On top of a motor housing this part closes the cooling channels and gives a terminal box its seat; positions are stations behind the flange face and distances from the centre line. It lies on ribs 128 mm above the shaft axis, in a notch 150 mm wide from station 180 to 328, where the rear shield's face stands, in a sheet whose face is at 130 mm, and presses on two O-rings of 2.5 mm cord in 2 mm deep seats: one round an 18 mm lead hole at 308 on the centre line, lined by an insulating bush whose 21 mm collar rests on this part, one round an M5 earth thread 12 mm to the right, seen from the flange, at 266. M5 threads lie 45 mm to each side at 194, 238, 258 and 318, the first two pairs countersunk to 6.4 mm, the last two pairs for the box's own screws; the hall has water jets, and 2,000 a year are needed.

The box's gasket needs a flat face without steps, so the plate is one flat piece of 2 mm DC01, laser-cut and powder coated. Two millimetres brings it level with the sheet around it. At 149.2 × 147.2 mm it leaves a 0.4 mm seam on all four sides. A plate that ran to station 328 would touch the rear shield's face, with no room for the coat on its edge, about 0.1 mm thick, or for the cutting tolerance. The box's gasket, 6.5 mm wide at the rear, has 6.1 mm of plate under it there.

Four screws at 194 and 238 hold it before the box is fitted. Their holes are countersunk to 10 mm, and the heads, 2.5 mm deep, reach 0.5 mm into the countersunk threads below, so they lie level with the surface. The box's four screws pass through plain 5.5 mm holes and clamp the rear half between box and ribs. They stand in front of and behind the two O-rings, which is where the pressure is needed: each cord is squeezed by 0.5 mm, a fifth of its thickness.

The lead hole is 19.2 mm, 0.6 mm wider all round than the housing's, so the bush passes freely. It is the bush, not this gap, that keeps the leads off the cut edge. The powder coat insulates, so the earth path runs through the earth screw into the housing. The coat alone would also leave the plate itself without a sure earth, though the motor's leads pass through it. So a 12 mm spot round the earth hole is masked on top before coating, and the earth terminal, whose ring is 9.5 mm wide, is clamped on bare steel. The spot lies inside the window of the box's gasket, where it stays dry and puts no step under the gasket.

The part in FreeCAD (millimetres):

```python
"""Top plate. x = 0 is the centre line, with x to the right seen from the flange; y = 0 is station 288, with y to the rear; z = 0 is the underside, which lies on the ribs."""

import FreeCAD as App
import Part
from FreeCAD import Vector

CLEAR = {3: 3.4, 4: 4.5, 5: 5.5, 6: 6.6, 8: 9}
S_TOP_PLATE = 180
S_BOX = 288
S_LEADS = 308
S_REAR = 328
SCREW_RIB = 45
PLATE_SCREWS = (194, 238)
BOX_SCREWS = (S_BOX - 30, S_BOX + 30)
EARTH = (-12, 266)  # a 12 mm spot round this hole is masked on top and stays bare
LEAD_HOLE = 18
SHEET = 2
NOTCH = 75
SINK_D = 10
SINK_HOLE = 7.2
SEAM = 0.4  # on all four sides, for the coat and the cutting tolerance


TOP_BOX = [(x, s) for x in (-SCREW_RIB, SCREW_RIB) for s in BOX_SCREWS]
PLATE_EDGE = (NOTCH - SEAM, S_TOP_PLATE + SEAM - S_BOX, S_REAR - SEAM - S_BOX)
PLATE_SUNK = [(x, s - S_BOX) for x in (-SCREW_RIB, SCREW_RIB) for s in PLATE_SCREWS]
BOX_HOLES = [(x, s - S_BOX) for x, s in TOP_BOX]
PLATE_HOLES = [(x, y, CLEAR[5]) for x, y in BOX_HOLES] + [(-EARTH[0], EARTH[1] - S_BOX, CLEAR[5]), (0, S_LEADS - S_BOX, LEAD_HOLE + 1.2)]


def top_plate_blank():
    half, front, back = PLATE_EDGE
    blank = Part.makeBox(2 * half, back - front, SHEET, Vector(-half, front, 0))
    corners = [e for e in blank.Edges if abs(e.CenterOfMass.z - SHEET / 2) < 1e-6]
    blank = blank.makeFillet(1, corners)
    for x, y, d in PLATE_HOLES:
        blank = blank.cut(Part.makeCylinder(d / 2, SHEET + 2, Vector(x, y, -1)))
    return blank


plate = top_plate_blank()
sink_depth = (SINK_D - SINK_HOLE) / 2  # 90 degree countersink
for x, y in PLATE_SUNK:
    hole = Part.makeCylinder(SINK_HOLE / 2, SHEET - sink_depth, Vector(x, y, 0))
    sink = Part.makeCone(SINK_HOLE / 2, SINK_D / 2, sink_depth, Vector(x, y, SHEET - sink_depth))
    plate = plate.cut(hole.fuse(sink))

result = plate
Part.show(result)
```
